Please design the housing of one panel port in a solar branch connector: outdoors, 85 °C, watertight, 600,000 a year. No tool may have more than two moving cores.

Depths run from the mouth. The mating nose is 8.0 mm across and 22.5 long; its first 4.5 is a 9.2 step, with an O-ring (10.3 across in its groove, before it is squeezed) that seals in a 9.7 bore at 2.7 deep. Above and below it are arms 6.4 wide, with 0.65 hooks on 0.65 necks. The necks' tops lie 7.0 from the axis and the hooks catch at 6.3 deep; the arms end at 10.2. They must hold 80 N and release by tool.

Your 4 mm pin has a root growing from 5.8 mm at 34 deep to 6.06 at 43.5, then a rolled knurl of that size up to a shoulder at 46. The PC branch body is moulded on from 36 back; its steel shuts on a 12 mm round at 34 to 36. That joint needs 14 mm of creepage. Ports sit 20.5 apart.

Two mould halves parting sideways and one core from each end stay within the tool limit, so this is injection moulded, in black PC V0. It stays stiff at 85 °C and fuses with the PC body.

The front core forms a 10.8 mm funnel for the O-ring, the 9.7 mm mouth and the bore. The bore is drafted, but four parallel lands hold it at 8.1 mm and keep the nose central. Latch slots run from 5.6 to 7.0 mm off the axis, so a bent hook passes with 0.1 mm to spare. It then springs out behind a bridge 6 mm long, whose back leans 20° so that a pull bears at the hook's root. Open notches admit the release tool.

At the rear, a 6.0 mm seat grips the pin's root. The 12 mm tail has a locking rib against the pull, flats against turning, and three thin ribs that melt into the body. Its stepped seam is about 15 mm long at the flats.

The model, in CadQuery:

```python
"""Receptacle housing."""

from math import radians, tan
import cadquery as cq

LENGTH = 104
DRAFT, CORE_DRAFT = 1, 0.55
PORT_R, WAIST_R = 9, 6.6  # 18 across the flange and ribs, for ports 20.5 apart
FLANGE = 1.7
RIB_W, SLEEVE_BLEND = 9.5, 1.5
POCKET_Z, POCKET_H, POCKET_CORNER = 5.6, 2.3, 0.5
POCKET_WEB, LINER_R = 1.6, 5.5  # walls behind the pockets
TAIL_L, NECK_R, TAIL_GROOVE_R, STEM_R, TAIL_FLATS = 12, 6, 5, 4.5, 11  # keyed tail; its seam with the body is over 15 long
MELT_RIBS, MELT_RIB_H = (8.3, 9.7, 11.1), 0.6  # their thin crests fuse with the body and seal that seam
SEAT_R, SEAT_L = 3, 2.5  # the contact plugs this seat against the melt
SLEEVE_R = 6
MOUTH_R = 4.85
MOUTH_L = 5
BORE_R = 4.05
BORE_L = 23
FUNNEL_R, FUNNEL_L, FUNNEL_LIP = 5.4, 1.1, 0.5  # lead-in for the mate's O-ring
RECEPTACLE_L, SLEEVE_L, WAIST = 34, 22.5, (24.5, 28.5)
BRIDGE_L, BRIDGE_LEAN, NOTCH_L, NOTCH_Z, NOTCH_FOOT = 6, 20, 5, 5.1, 0.4
RIB_EDGE, RIB_CROWN = 7.4, 8.1
RECEPTACLE_POCKETS = ((12.8, 22.3), (24.2, 30))
SLOT_W, SLOT_FLOOR, CATCH_Z = 7, 5.6, 7  # for the mating hooks
SLOT_FLARE = ((0, 7.8, 7.7), (1, 7.1, 7.3))  # depth, width and roof of the hook's lead-in
LAND_W, LAND_H = 2, (0.13, 0.02)  # four parallel lands keep the drafted bore at 8.1 and centre the mate's seal
GUIDE_L, GUIDE_R = 3, 2.1
RING_X = 2.7


def turned(*points):
    """A half section, given as (x, radius), revolved about the X axis."""
    return cq.Workplane("XY").polyline(points).close().revolve(360, (0, 0, 0), (1, 0, 0))


def drafted(radius, length):
    return radius + length * tan(radians(CORE_DRAFT))


def rib_section(x, crown=PORT_R, edge=(PORT_R**2 - RIB_W**2 / 4) ** 0.5):
    """Across both ribs of a housing: flat sides, arched top and bottom."""
    w = RIB_W / 2
    return (
        cq.Workplane("YZ", origin=(x, 0, 0))
        .moveTo(w, edge)
        .threePointArc((0, crown), (-w, edge))
        .lineTo(-w, -edge)
        .threePointArc((0, -crown), (w, -edge))
        .close()
    )


def sleeve(length):
    """The round sleeve, blended into the ribs' flat sides."""
    return (
        cq.Workplane("YZ").circle(SLEEVE_R).extrude(length)
        .union(cq.Workplane("YZ").rect(RIB_W, 2 * RIB_EDGE - 1).extrude(length))
        .edges("|X")
        .filter(lambda e: 1 < abs(e.Center().z) < SLEEVE_R)
        .fillet(SLEEVE_BLEND)
    )


def tail():
    """From the back of a housing's flange: neck, groove, locking rib with two flats against turning, and stem with melt ribs."""
    ribs = [(x + dx, STEM_R + h) for x in MELT_RIBS for dx, h in ((-0.35, 0), (-0.1, MELT_RIB_H), (0.1, MELT_RIB_H), (0.35, 0))]
    part = turned((0, 0), (0, NECK_R), (3.4, NECK_R), (3.6, TAIL_GROOVE_R), (5.2, TAIL_GROOVE_R), (5.4, NECK_R),
                  (6.8, NECK_R), (7.2, STEM_R), *ribs, (TAIL_L, STEM_R), (TAIL_L, 0))
    for s in (1, -1):
        part = part.cut(cq.Workplane("XY").box(4, 2, 2 * NECK_R).translate((6.5, s * (TAIL_FLATS / 2 + 1), 0)))
    return part


def flange(x, way, length=FLANGE):
    """Half section of a flange whose drafted face lies at x and looks along way."""
    return [(x - way * back, r) for back, r in ((length, PORT_R), (0.4, PORT_R), (0.15, PORT_R - 0.25), (0, NECK_R), (0, 0))]


def pockets(start, end):
    """Four pockets that core the ribs out from both sides, down to the wall round the bore."""
    section = (
        cq.Sketch()
        .push([((start + end) / 2, s * POCKET_Z) for s in (1, -1)])
        .rect(end - start, POCKET_H)
        .reset()
        .vertices()
        .fillet(POCKET_CORNER)
    )
    return (
        cq.Workplane("XZ", origin=(0, -POCKET_WEB / 2, 0))
        .placeSketch(section)
        .extrude(PORT_R, taper=-DRAFT)
        .mirror("XZ", (0, 0, 0), union=True)
        .cut(cq.Workplane("YZ").circle(LINER_R).extrude(LENGTH))
    )


def notch_section(y):
    """The notch for a mating hook, drafted towards both sides."""
    top = PORT_R + 1
    lean = radians(BRIDGE_LEAN)
    grow = abs(y) * tan(radians(DRAFT))
    foot = NOTCH_FOOT - grow * (2**0.5 - 1)
    x, z = BRIDGE_L - grow, CATCH_Z - grow * tan(lean / 2)
    points = [(x - (top - z) * tan(lean), top), (x, z),
              (x, NOTCH_Z + foot), (BRIDGE_L + foot, NOTCH_Z - grow),
              (notch_end + grow, NOTCH_Z - grow), (notch_end + grow, top)]
    return cq.Workplane("XZ", origin=(0, y, 0)).polyline(points).close().val()


def latch_slots():
    """The ways for the mating hooks, narrowing from the mouth to the catching edges of both bridges."""
    sections = [
        cq.Workplane("YZ", origin=(x, 0, (SLOT_FLOOR + roof) / 2)).rect(width, roof - SLOT_FLOOR).val()
        for x, width, roof in (*SLOT_FLARE, (BRIDGE_L + 0.1, SLOT_W, CATCH_Z))
    ]
    return cq.Workplane(obj=cq.Solid.makeLoft(sections, True)).mirror("XY", (0, 0, 0), union=True)


def mouth():
    """The room for the mate's nose: a funnel that is flattened under the slots, the sealing mouth, and the bore with its lands."""
    room = turned((0, 0), (0, FUNNEL_R), *[(x, drafted(MOUTH_R, RING_X - x)) for x in (FUNNEL_L, MOUTH_L)],
                  (MOUTH_L, BORE_R + 0.35), (MOUTH_L + 0.35, BORE_R), (BORE_L, BORE_R), (BORE_L, 0))
    room = room.intersect(cq.Workplane("XY").box(LENGTH, 2 * SLEEVE_R, 2 * (SLOT_FLOOR - FUNNEL_LIP)))
    between_lands = (
        turned((MOUTH_L, 0), (MOUTH_L, BORE_R + LAND_H[0]), (BORE_L, BORE_R + LAND_H[1]), (BORE_L, 0))
        .cut(cq.Workplane("XY").box(LENGTH, LAND_W, 2 * SLEEVE_R))
        .cut(cq.Workplane("XY").box(LENGTH, 2 * SLEEVE_R, LAND_W))
    )
    return room.union(between_lands)


notch_end, end = BRIDGE_L + NOTCH_L, RECEPTACLE_L + TAIL_L
guide_end, seat = BORE_L + GUIDE_L, end - SEAT_L
receptacle = turned((0, 0), (0, SLEEVE_R), (SLEEVE_L, SLEEVE_R), *[(x, WAIST_R) for x in WAIST],
                    *flange(RECEPTACLE_L, 1))
receptacle = receptacle.union(tail().translate((RECEPTACLE_L, 0, 0)))

# Latch bridges, and the ribs that rise to the flange
receptacle = receptacle.union(rib_section(0).extrude(BRIDGE_L + 1))
rising_ribs = cq.Solid.makeLoft(
    [rib_section(notch_end - 1, RIB_CROWN, RIB_EDGE).val(), rib_section(RECEPTACLE_L - FLANGE).val()], True
)
receptacle = receptacle.union(cq.Workplane(obj=rising_ribs)).union(sleeve(WAIST[1]))
for span in RECEPTACLE_POCKETS:
    receptacle = receptacle.cut(pockets(*span))

# Notches for the mating hooks; the bridges' backs lean away, so that they bear at the hooks' roots
notch = cq.Workplane(obj=cq.Solid.makeLoft([notch_section(y) for y in (-SLEEVE_R, 0, SLEEVE_R)], True))
receptacle = receptacle.cut(notch).cut(notch.mirror("XY", (0, 0, 0)))
receptacle = receptacle.cut(latch_slots()).cut(mouth())

# Pin guide and seat
receptacle = receptacle.cut(
    turned((BORE_L, 0), (BORE_L, GUIDE_R), (guide_end - 1, GUIDE_R), (guide_end, drafted(SEAT_R, guide_end - seat)),
           (seat, SEAT_R), (end, SEAT_R), (end, 0))
)

result = receptacle
```
